Two conveyor rails must stay parallel, 220 mm apart between their inner faces, so that the belt runs true. Three spacers between them do this; at twelve machines a year that makes 36.

Take the rails' underside as datum. Each rail is 70 mm high and has a slot in its inner face at 17 mm, with a 6.2 mm mouth and 3 mm lips. A hole in the rail opposite each spacer lets a hex key reach into that slot.

The spacer passes between the two strands of the belt. The returning strand's upper face runs level with the datum, and the side flanges of the sheet bed above come down to 42 mm. Nothing may touch the moving belt.

The bed carries the cases, so the spacer takes no weight from them. A 4.1 kg gearmotor hangs from one rail with its centre 72 mm inboard of the rail's middle, and twists it with 4.1 × 9.81 × 0.072 = 2.9 N m.

What counts here is an accurate length and square ends; the load is light. I use 30 × 30 mm slotted profile in 6063-T6, sawn to 220 mm and anodised.

Centred on the rails' slots at 17 mm, it reaches from 2 to 32 mm above the datum. That clears the returning belt by 2 mm and the bed's flanges by 10 mm. A profile 60 mm high would not fit into the 42 mm.

The core is tapped M6, 20 mm deep, at each end. A button screw's head lies behind the lips of the rail's slot and is tightened through the rail. An M6 × 20 screw puts 17 mm of thread into the core after passing the lip.

One screw an end is enough, because the 30 mm square face bears on the rail. If one spacer took all the motor's twist, its screw would see 2.9 / 0.015 = 193 N.

CAD program (build123d, mm):

```python
"""Cross member. Its length runs along z from one end, z = 0; in the conveyor it lies level, with this axis 17 above the rails' underside."""

from build123d import *

GRID = 30
PROFILE_R = 2
SLOT_MOUTH, SLOT_LIP, SLOT_WIDE, SLOT_SHOULDER, SLOT_FLOOR = 6.2, 3, 16.3, 5.4, 9.75
CORE_D, CORE_TAP, CORNER_VOID, WEB = 5, 20, 3.5, 2
INSIDE_W = 220
Z = Vector(0, 0, 1)
SIDES = (-1, 1)
BASE = (Align.CENTER, Align.CENTER, Align.MIN)


def rod(d, start, way, length, mode=Mode.ADD):
    with Locations(Plane(start, z_dir=way)):
        Cylinder(d / 2, length, align=BASE, mode=mode)


def bore(d, start, way, depth):
    rod(d, start, way, depth, Mode.SUBTRACT)


def grid(dx, dy):
    return [(a * dx / 2, b * dy / 2) for a in SIDES for b in SIDES]


def profile_section(cores, width):
    """One cell, or two along x, each round a core hole: a slot in every outer face, and a hollow between the cells."""
    half, face = width / 2, GRID / 2
    floor = SLOT_WIDE / 2 - SLOT_FLOOR + SLOT_SHOULDER
    flank = [(floor, -SLOT_FLOOR), (SLOT_WIDE / 2, -SLOT_SHOULDER), (SLOT_WIDE / 2, -SLOT_LIP), (SLOT_MOUTH / 2, -SLOT_LIP), (SLOT_MOUTH / 2, 1)]
    with BuildSketch() as section:
        RectangleRounded(2 * half, GRID, PROFILE_R)
        with Locations(*[Location((x, s * face), 90 - 90 * s) for x in cores for s in SIDES], *[Location((s * half, 0), -90 * s) for s in SIDES]):
            Polygon(*flank, *[(-x, y) for x, y in flank[::-1]], align=None, mode=Mode.SUBTRACT)
        with Locations(*grid(2 * (half - CORNER_VOID), GRID - 2 * CORNER_VOID)):
            Circle(CORNER_VOID / 2, mode=Mode.SUBTRACT)
        with Locations(*[(x, 0) for x in cores]):
            Circle(CORE_D / 2, mode=Mode.SUBTRACT)
        if len(cores) == 2:
            neck, belly = max(cores) - SLOT_WIDE / 2 - WEB, max(cores) - face + SLOT_FLOOR
            quarter = [(belly, floor), (neck, floor + belly - neck), (neck, face - WEB)]
            right = [(x, -y) for x, y in quarter[::-1]] + quarter
            Polygon(*right, *[(-x, -y) for x, y in right], align=None, mode=Mode.SUBTRACT)
    return section.sketch


SQUARE = ((0,), GRID)


def tap_ends(kind, length, ends=(0, 1)):
    for x in kind[0]:
        for end in ends:
            bore(6, (x, 0, end * length), -Z if end else Z, CORE_TAP)


with BuildPart() as member:
    extrude(profile_section(*SQUARE), INSIDE_W)
    tap_ends(SQUARE, INSIDE_W)

result = member.part
```
